Design the front half of the body of a small curtain opener that hangs under a track. 100,000 a year, indoors. Tools open front to back only.

Datum: x from the middle, y up from the base, z forward from the seam.
- Outline shared with the rear half: 33 mm wide at the base, sloping out to 70 mm at y = 7.1, which it keeps up to y = 108, sloping in to a 37 mm neck, top at 148. Front face at z = 21.5.
- The rear half's lip stands 1.5 mm past the seam, 1.28 to 1.98 mm under the skin. It breaks off at the wheel, hooks, tabs and socket, and at x = 35 from y = 36.2 to 43.8, where the melt enters.
- 2.2 x 9.5 screws come from the rear at (±19.3, 106), where your seat is z = 6, and at (±26, 11.5), seat z = 2.3. Each clamps 3.5 mm first. The lower ones come through the rear half's spring posts; your half must keep the springs' loops on these.
- Across the seam pass a 24 mm wheel, 18 wide, at (0, 138); the 3 mm wires of two hooks at x = ±26.5; and side tabs 3.6 thick, sweeping y = 73.6 to 103.5, where the ends of their slots stop them.
- A sliding yoke has its front at z = 12.5; a gear case ends at z = 18.8, its pin bosses at 19.3.
- A USB-C socket, 8.94 x 3.26 mm, opens through the base at x = 0, z = 7.2; behind it a tongue of the rear half fills your opening from the seam to z = 5.35. A buzzer sounds beside the socket.
- A light strip, 3.4 x 20 mm, shows at the foot of the front. Its flange, 1.4 thick, has 2.2 mm holes at (±4.8, 15.5).

It must take a 100 N downward tug.

Every opening starts at the seam or faces forward, so a plain two-part tool can form this shell. I mould it in ABS with a 2 mm wall and 1° of draft.

The rim is recessed 1.65 mm deep for the rear half's lip, with 0.15 mm of play. The lip places the halves while the screws clamp them, and a downward tug passes to the rear half through both.

Four bosses, 4.6 mm at their tips, reach back to the given seats. Each takes 6 mm of screw in a 1.8 mm pilot hole, and a 1.2 mm gusset ties it toward the nearer end wall.

Two upright ribs stop 0.25 mm short of the yoke and keep it from tipping forward. Two low ribs in the neck bear on the gear case.

The light strip's slot is formed from outside. Two 2 mm pegs pass through its flange and are melted into 3.2 mm heads, which saves screws.

The model, in build123d:

```python
"""Front shell."""

import functools
import math
from build123d import *

FRONT, REAR = 1, -1
LEFT, RIGHT = -1, 1
SIDES = (LEFT, RIGHT)
DRAFT, RIB_DRAFT = 1, 0.6  # the small radii at the roots of ribs and bosses are left off
WALL, RIB = 2, 1.2
PLAY = 0.25  # between moulded pieces that slide
LEAD = 0.3  # lead-in chamfers
HEIGHT, WIDTH = 148, 70
DEPTH = 43
NECK, NECK_CHAMFER, NECK_ROOT = 37, 2, 6
SHOULDER, SHOULDER_SLOPE = 108, 22
FLAT, BASE_SLOPE = 33, 21  # the flat of the front and of the base
FACET_SLOPE, FLANK_R, BASE_R, EDGE_R = 14, 6, 4, 1.2
INNER = DEPTH / 2 - WALL
LIP_H = 1.5
LIP_OUT = 1.28
LIP_PLAY = 0.15
GATE_Y = 40  # the lip is left out where the melt enters
CASE_SCREWS = {"upper": (19.3, 106), "lower": (26, 11.5)}  # driven from the rear; the lower ones run through the spring posts
SCREW_PILOT = 1.8
SCREW_BOSS = 4.6
SOUND_X, SOUND_SLOT = (9, 12, 15), (1.2, 8)  # in the base, under the buzzer
STRIP_W, STRIP_FROM, STRIP_TO, STRIP_R, STRIP_PLAY = 3.6, 1.3, 21.5, 0.6, 0.1
STRIP_FLANGE, STRIP_ENTRY = (15, 17, 1.4), 13.5
STRIP_Y = 15.5  # middle of flange and stakes
STAKE_X, STAKE_D, STAKE_HEAD, STAKE_HEAD_H = 4.8, 2, 3.2, 1
WHEEL_D, WHEEL_PROUD = 24, 2
WHEEL_Y = HEIGHT + WHEEL_PROUD - WHEEL_D / 2
TREAD = 18
WINDOW = (19.6, TREAD + 2.8)  # in the top of the neck
PLATE = 1.5
FRAME_BACK = 4.5
LID_TOP = 18.8
FRAME_FACE = FRAME_BACK + PLATE
CASE_HALF = 14.5
LID_SCREWS = [(-13.3, 112.6), (13.3, 112.6), (-11.6, 77.2)]
HOOK_X = 26.5
WIRE = 3
STROKE_DOWN, STROKE_UP = 19, 5  # how far the side tabs travel from where they are drawn
TAB_ROOT = 98.7
TAB_UNDER = 92.4
TAB_NECK = 1.8
TAB_NECK_Y = (TAB_UNDER + 0.2, TAB_ROOT - 0.2)
RAIL_X, RAIL_Y = {FRONT: 28.7, REAR: 30.5}, {FRONT: (21, 97), REAR: (72, 109)}
YOKE_LEVEL = 10.3
YOKE_T = 2.2
POST_TIP = 2.3
USB_SHELL = (8.94, 3.26)
USB_RECESS, USB_RECESS_DEEP, USB_RECESS_R = (13.2, 7.2), 0.9, 1.2  # for the grip of a USB Type-C plug; it runs on over the seam, so that it draws
BOARD_T = 1.6
BOARD_BACK = 4
BOARD_FACE = BOARD_BACK + BOARD_T
USB_LEVEL = BOARD_FACE + USB_SHELL[1] / 2  # the socket stands on the front of its board
BASE = (Align.CENTER, Align.CENTER, Align.MIN)


def tan(degrees):
    return math.tan(math.radians(degrees))


def both_sides(point):
    return [(side * point[0], point[1]) for side in SIDES]


def drafted(sketch, root, tip, draft=RIB_DRAFT, mode=Mode.ADD):
    """A flat outline, true at the level of its root, that narrows toward its tip."""
    extrude(sketch.moved(Pos(0, 0, root)), abs(tip - root), dir=(0, 0, math.copysign(1, tip - root)), taper=draft, mode=mode)


def peg(places, d, root, tip, draft=RIB_DRAFT, mode=Mode.ADD):
    """Round bosses or holes of diameter d at the level of the tip, wider toward the root."""
    high = abs(tip - root)
    with Locations(*[Plane((x, y, root), (1, 0, 0), (0, 0, tip - root)) for x, y in places]):
        if draft:
            Cone(d / 2 + high * tan(draft), d / 2, high, align=BASE, mode=mode)
        else:
            Cylinder(d / 2, high, align=BASE, mode=mode)


def hole(places, d, mouth, end, draft=0, lead=0):
    """Holes of diameter d at the mouth, with a lead-in there."""
    peg(places, d - 2 * abs(end - mouth) * tan(draft), mouth, end, draft, Mode.SUBTRACT)
    if lead:
        peg(places, d - lead, mouth, mouth + math.copysign(1.5 * lead, end - mouth), 45, Mode.SUBTRACT)


def block(xs, ys, root, tip, draft=RIB_DRAFT, mode=Mode.ADD):
    """A rib or pocket that spans xs and ys at the level of its tip, wider toward the root."""
    grown = 2 * abs(tip - root) * tan(draft)
    with BuildSketch() as foot:
        with Locations((sum(xs) / 2, sum(ys) / 2)):
            Rectangle(abs(xs[1] - xs[0]) + grown, abs(ys[1] - ys[0]) + grown)
    drafted(foot.sketch, root, tip, draft, mode)


def about(middle, width):
    return middle - width / 2, middle + width / 2


def outline(inset=0, half=WIDTH / 2):
    """The bottle shape, so far under the skin."""
    right = [(FLAT / 2, 0), (half, (half - FLAT / 2) * tan(BASE_SLOPE)),
             (half, SHOULDER - (half - WIDTH / 2) * tan(SHOULDER_SLOPE)),
             (NECK / 2, SHOULDER + (WIDTH - NECK) / 2 * tan(SHOULDER_SLOPE)),
             (NECK / 2, HEIGHT - NECK_CHAMFER), (NECK / 2 - NECK_CHAMFER, HEIGHT)]
    with BuildSketch() as plan:
        Polygon(*right, *[(-x, y) for x, y in reversed(right)], align=None)
        if inset:
            offset(amount=-inset, kind=Kind.INTERSECTION)
        fillet([v for v in plan.vertices() if SHOULDER < v.Y < (SHOULDER + HEIGHT) / 2], NECK_ROOT + inset)
        if half == WIDTH / 2:
            fillet(plan.vertices().group_by(Axis.Y)[1], BASE_R - inset)
    return plan.sketch


def rim_of(part, low, high):
    """The edges in which the drafted walls between two heights meet the front and the flanks."""
    walls = [f for f in part.faces() if abs(f.normal_at().Z - math.sin(math.radians(DRAFT))) < 1e-3 and low < f.center().Y < high]
    edges = [e for f in walls for e in f.edges()]
    return [e for e in edges if sum(e.is_same(other) for other in edges) == 1 and e.center().Z > 0.1]


@functools.cache
def skin(side, inset=0):
    """Half of the body as a solid: a flat middle, two facets and round flanks."""
    if side == REAR:
        return skin(FRONT, inset).mirror(Plane.XY)
    past = 5
    flank = (DEPTH / 2 - (WIDTH - FLAT) / 2 * tan(FACET_SLOPE)) / (1 - tan(DRAFT) * tan(FACET_SLOPE))
    right = [(WIDTH / 2 + past * tan(DRAFT), -past), (WIDTH / 2 - flank * tan(DRAFT), flank), (FLAT / 2, DEPTH / 2)]
    with BuildPart() as half:
        drafted(outline(inset, WIDTH / 2 + past), 0, DEPTH / 2 + 1, DRAFT)
        with BuildSketch(Plane.XZ) as section:
            Polygon(*right, *[(-x, z) for x, z in reversed(right)], align=None)
            if inset:
                offset(amount=-inset, kind=Kind.INTERSECTION)
            fillet(section.vertices().group_by(Axis.Y)[1], FLANK_R - inset)
        extrude(amount=2 * HEIGHT, both=True, mode=Mode.INTERSECT)
        fillet(rim_of(half.part, 0, 10), BASE_R - inset)
        if not inset:
            fillet(rim_of(half.part, SHOULDER, HEIGHT + 1), EDGE_R)
    return half.part


SLOT_Y = (TAB_NECK_Y[0] - STROKE_DOWN, TAB_NECK_Y[1] + STROKE_UP)  # its ends stop the side tabs
HOOK_HOLE_Y = SHOULDER + (WIDTH / 2 - HOOK_X) * tan(SHOULDER_SLOPE) - WALL / 2


@functools.cache
def seam_openings(side):
    """Wheel window, hook holes and tab slots: half of each lies in either shell. The sound slots and the charging port lie in the front."""
    with BuildPart() as openings:
        block(about(0, WINDOW[0]), about(HEIGHT, 3 * WALL), -side, side * WINDOW[1] / 2, DRAFT)
        for hand in SIDES:
            block(about(hand * WIDTH / 2, 3 * WALL), SLOT_Y, -side, side * (TAB_NECK + PLAY), 0)
            with Locations(Plane((hand * HOOK_X, HOOK_HOLE_Y, 0), z_dir=(0, 1, 0))):
                Cylinder(WIRE / 2 + PLAY, 4 * WALL)
        for x in SOUND_X if side == FRONT else ():
            block(about(x, SOUND_SLOT[0]), about(0, 3 * WALL), -side, SOUND_SLOT[1])
        if side == FRONT:
            with BuildSketch(Plane.XZ):
                RectangleRounded(USB_SHELL[0] + 2 * PLAY, 2 * (BOARD_FACE + USB_SHELL[1] + PLAY), USB_SHELL[1] / 2 + PLAY)
            extrude(amount=1.5 * WALL, both=True)
        with BuildSketch(Plane.XZ.offset(-USB_RECESS_DEEP)):
            with Locations((0, -USB_RECESS_R)):
                RectangleRounded(USB_RECESS[0], USB_RECESS_R + USB_LEVEL + USB_RECESS[1] / 2, USB_RECESS_R, align=(Align.CENTER, Align.MIN))
        extrude(amount=2 * WALL)
    return openings.part


def lip(outer, inner, gap):
    """The band between two depths under the skin, left out at the openings and at the gate."""
    with BuildSketch() as band:
        add(outline(outer))
        add(outline(inner), mode=Mode.SUBTRACT)
        for places, wide, high in (([(0, HEIGHT)], WINDOW[0], 3 * WALL), ([(0, 0)], USB_RECESS[0], 3 * WALL),
                                   (both_sides((HOOK_X, HOOK_HOLE_Y)), WIRE + 1, 3 * WALL),
                                   (both_sides((WIDTH / 2, sum(SLOT_Y) / 2)), 3 * WALL, SLOT_Y[1] - SLOT_Y[0] - 1),
                                   ([(WIDTH / 2, GATE_Y)], 3 * WALL, 2 * WALL)):
            with Locations(*places):
                Rectangle(wide + 2 * gap, high + 2 * gap, mode=Mode.SUBTRACT)
    return band.sketch


def rails(side, tip):
    """Upright ribs that stop just short of the sliding yoke."""
    for hand in SIDES:
        block(about(hand * RAIL_X[side], RIB), RAIL_Y[side], side * DEPTH / 2, tip + side * PLAY)


def strip_slot(mode):
    """Formed from outside; its lower end runs a little way down the base, where the strip goes in."""
    drafted(strip_shape(-STRIP_PLAY / 2), DEPTH / 2 + 1, STRIP_ENTRY, mode=mode)


def strip_shape(play=0):
    with BuildSketch() as strip:
        with Locations((0, (STRIP_FROM + STRIP_TO) / 2)):
            RectangleRounded(STRIP_W - 2 * play, STRIP_TO - STRIP_FROM - 2 * play, STRIP_R - play)
    return strip.sketch


BOSS_TIPS = {"upper": FRAME_FACE, "lower": POST_TIP}  # where the front shell's screw bosses end


@functools.cache
def make_front_shell(staked=True):
    stakes, seat = both_sides((STAKE_X, STRIP_Y)), INNER - STRIP_FLANGE[2]
    with BuildPart() as inside:
        for name, place in CASE_SCREWS.items():
            peg(both_sides(place), SCREW_BOSS, DEPTH / 2, BOSS_TIPS[name])
            for x, y in both_sides(place):  # a gusset ties each boss to the nearer end wall; the lower ones keep the springs on their posts
                block(about(x, RIB), [y + math.copysign(reach, y - HEIGHT / 2) for reach in (SCREW_PILOT, 12)], DEPTH / 2, BOSS_TIPS[name] + 0.1)
        rails(FRONT, YOKE_LEVEL + YOKE_T)
        for hand in SIDES:
            block(about(hand * (CASE_HALF - 5), RIB), (LID_SCREWS[0][1], WHEEL_Y), DEPTH / 2, LID_TOP)  # bears on the gear lid
        add(skin(FRONT, WALL / 2), mode=Mode.INTERSECT)
    with BuildPart() as shell:
        add(skin(FRONT))
        add(skin(FRONT, WALL), mode=Mode.SUBTRACT)
        extrude(lip(LIP_OUT - LIP_PLAY, WALL + 0.5, 1.5), LIP_H + LIP_PLAY, mode=Mode.SUBTRACT)
        add(inside.part)
        add(seam_openings(FRONT), mode=Mode.SUBTRACT)
        for name, place in CASE_SCREWS.items():
            hole(both_sides(place), SCREW_PILOT, BOSS_TIPS[name], INNER - 0.5 - (place[0] - FLAT / 2) * tan(FACET_SLOPE), RIB_DRAFT, LEAD)
        strip_slot(Mode.SUBTRACT)
        if staked:
            peg(stakes, STAKE_D, INNER, seat, 0)
            peg(stakes, STAKE_HEAD, seat, seat - STAKE_HEAD_H, 0)
        else:
            peg(stakes, STAKE_D, INNER, seat - STAKE_HEAD_H * (STAKE_HEAD / STAKE_D) ** 2, 0)
    return shell.part


result = make_front_shell()
```
